- Makes the air jet of a small vacuum ejector, which draws on four 20 mm suction cups. It sits inside an aluminium manifold.
- Datum: the floor of its seat. The seat is 5.5 mm H7 and 6 mm deep, and a 4 mm feed bore opens in its floor.
- In front of the seat lies the suction chamber, 7 mm in bore. The nozzle goes in through it.
- On the same axis the diffuser's mouth begins 10 mm from the datum; its throat is 1.4 mm. The jet should start 1 mm before that mouth and hit the throat centrally.
- Supply: clean air at 0.5 to 0.6 MPa. It pushes the nozzle towards the chamber with 14 N (0.6 MPa x 23.8 mm²), and none may leak past.
- Air use: about 23 L/min of free air at 0.5 MPa.
- Never taken out again. 80 a year.

The throat sets the air use. A 0.7 mm hole has 0.385 mm². At 6 bar absolute and about 0.2 L/s per mm² and bar, that is 28 L/min, or some 23 after the losses of a drilled hole. The vacuum it reaches has to be tested.

The collar is 6 mm long and 0.035 mm over the seat's 5.5 mm. Pressed in, it seals and holds against the 14 N without thread or glue. Chamfers of 0.6 mm lead it in.

A 3 mm snout carries the jet to 9 mm, 1 mm short of the diffuser. It leaves a 2 mm ring free in the chamber for the air that is drawn in.

The bore narrows in steps of 3 and 1.5 mm, so the fine drill cuts only a short throat. The 3 mm step ends inside the collar, because the snout is no thicker than that itself. At the mouth, 0.9 mm over 1 mm of depth lets the jet expand.

Brass C360 suits such fine drilling. Collar, snout and throat are turned in one chucking, which puts the jet on the seat's axis.

CAD program (OpenSCAD, mm):

```openscad
// Ejector nozzle.

$fn = 96;
eps = 0.01;

ROUND = 0.3;  // the chamfer at the snout's tip
INSERT_TIGHT = 0.035;
INSERT_LEAD = 0.6;
NOZZLE_D = 5.5;
NOZZLE_COLLAR = 6;
NOZZLE_LENGTH = 9;
NOZZLE_SNOUT = 3;
// drills and their depths; 23 L/min at 0.5 MPa
NOZZLE_THROAT = 0.7;
NOZZLE_INLET = [[3, 5], [1.5, 6.5]];
NOZZLE_MOUTH = [0.9, 1];
DRILL_POINT = 140;

// A hole up the z axis, with its drill's point.
module drilled(d, depth) {
    rotate_extrude()
        polygon([
            [0, -eps],
            [d / 2, -eps],
            [d / 2, depth],
            [0, depth + d / 2 / tan(DRILL_POINT / 2)]
        ]);
}

// A collar that is pressed into its seat and a neck that stands free in the suction chamber, drilled in steps from the collar's end.
module ejector_insert(d, collar, neck, length, throat, steps) {
    r = (d + INSERT_TIGHT) / 2;
    difference() {
        rotate_extrude()
            polygon([
                [0, 0],
                [r - INSERT_LEAD, 0],
                [r, INSERT_LEAD],
                [r, collar - INSERT_LEAD],
                [r - INSERT_LEAD, collar],
                [neck / 2, collar],
                [neck / 2, length - ROUND],
                [neck / 2 - ROUND, length],
                [0, length]
            ]);
        translate([0, 0, -eps])
            cylinder(d = throat, h = length + 2 * eps);
        for (step = steps)
            drilled(step[0], step[1]);
    }
}

difference() {
    ejector_insert(NOZZLE_D, NOZZLE_COLLAR, NOZZLE_SNOUT, NOZZLE_LENGTH, NOZZLE_THROAT, NOZZLE_INLET);
    translate([0, 0, NOZZLE_LENGTH])
        rotate([180, 0, 0])
            drilled(NOZZLE_MOUTH[0], NOZZLE_MOUTH[1]);
}
```
